On the inner side of a robot's right elbow an open gear pair runs where visitors can reach it. One piece should support the pinion and keep fingertips out of the mesh. The pinion's axis is the centre, y points down to the elbow, and z runs outward from a flat aluminium link. The pinion, 33 mm over its teeth, meets a wheel of 48 mm whose axis lies at x = 6, y = 37. Both sets of teeth fill z = 10 to 22.

Behind its teeth the pinion has a 20 mm hub for a 6704 bearing (20 × 27 × 4). The servo's face is 4 mm below the link's surface, and its torque of 1.8 N m puts about 130 N on the teeth. Two servo screw heads, 4.7 mm across and 1.4 mm high, stand on the link at x = ±11, y = 8, and it has M3 threads at x = ±11.5, y = −18. Five a year.

The teeth overhang the bearing. With its centre 11.5 mm from the servo's face and the teeth's at 20 mm, it takes 130 × 20/11.5 = 226 N. I put it as far out as the teeth allow: the boss ends at z = 9.5, half a millimetre short of them.

The boss is 33 mm across, and its 27.1 mm seat is bored after printing so that the bearing can be bonded in true. PETG is printed dense here because the seat carries load.

Two wedges rise 22 mm beside the mesh, one on each side, and fill the gaps where the gears run together. They stay about 1.2 mm off both sets of teeth. They stand on a 2 mm base turned by 9° to suit the offset wheel.

Two shallow 4.9 mm pockets fit over the servo's screw heads and locate the guard, so no dowels are needed. Two M3 screws through a 4.5 mm foot hold it.

The model, in CadQuery:

```python
"""Elbow guard right."""

import math
import cadquery as cq

ELBOW_Y = -6
CLEAR = {1.7: 1.9, 2: 2.2, 2.2: 2.6, 2.5: 2.7, 2.9: 3.4, 3: 3.4, 4: 4.5, 5: 5.5}
THIN = 2
BOND = 0.05
BEARINGS = {"6805": (25, 37, 7, 28.8), "6801": (12, 21, 5, 14.9), "6704": (20, 27, 4, 22.2), "F688": (8, 16, 5, 10.6), "695": (5, 13, 4, 7.6), "624": (4, 13, 5, 6.9)}
SERVO_DEPTH = 34
SERVO_HOLES = [(x, y) for y in (8, -32) for x in (-11, 11)]
ELBOW_MODULE = 1.5
ELBOW_PINION = 20
ELBOW_WHEEL = 30
ELBOW_FACE = 12
ELBOW_MESH_X = 31
ELBOW_CENTRES = ELBOW_MODULE * (ELBOW_PINION + ELBOW_WHEEL) / 2
ELBOW_DROP = math.sqrt(ELBOW_CENTRES**2 - ELBOW_Y**2)
GUARD_FOOT, GUARD_SCREWS = 4.5, [(-11.5, -18), (11.5, -18)]
LINK_T = 4
NIP_WEDGE = [(12.5, -2.5), (18.5, -8), (18.5, 4.5), (12.5, 0.5)]  # from the pitch point, across and along the line of centres
CENTRE = [(0, 0)]


def bosses(d, points, span):
    return cq.Workplane("XY", origin=(0, 0, span[0])).pushPoints(points).circle(d / 2).extrude(span[1] - span[0])


def prism(points, span, radius):
    return (
        cq.Workplane("XY", origin=(0, 0, span[0]))
        .polyline(points)
        .close()
        .extrude(span[1] - span[0])
        .edges("|Z")
        .fillet(radius)
    )


def slab(u, v, span, radius):
    return prism([(u[0], v[0]), (u[1], v[0]), (u[1], v[1]), (u[0], v[1])], span, radius)


ELBOW_OUT = SERVO_DEPTH / 2 + LINK_T
GUARD_TOP = ELBOW_MESH_X - ELBOW_OUT - 0.5


def make_elbow_guard_left():
    """Holds the bearing behind the pinion's teeth."""
    _, outside, width, _ = BEARINGS["6704"]
    height, share = ELBOW_MESH_X + ELBOW_FACE - ELBOW_OUT, ELBOW_PINION / (ELBOW_PINION + ELBOW_WHEEL)
    wedges = slab((-19, 19), (-16, 8), (0, THIN), 3)
    for side in (-1, 1):
        wedges = wedges.union(prism([(side * x, y) for x, y in NIP_WEDGE], (0, height), 1))
    return (
        wedges.rotate((0, 0, 0), (0, 0, 1), math.degrees(math.asin(-ELBOW_Y / ELBOW_CENTRES)))
        .translate((share * ELBOW_Y, share * ELBOW_DROP, 0))
        .union(slab((-15.5, 15.5), (GUARD_SCREWS[0][1] - 4, 0), (0, GUARD_FOOT), 3))
        .union(bosses(outside + 6, CENTRE, (0, GUARD_TOP)))
        .cut(bosses(outside - 3, CENTRE, (0, GUARD_TOP)))
        .cut(bosses(outside + 2 * BOND, CENTRE, (GUARD_TOP - width, GUARD_TOP)))
        .cut(bosses(4.9, SERVO_HOLES[:2], (0, 1.6)))  # the heads of these screws locate it
        .cut(bosses(CLEAR[3], GUARD_SCREWS, (0, GUARD_FOOT)))
    )


result = make_elbow_guard_left().mirror("YZ")
```
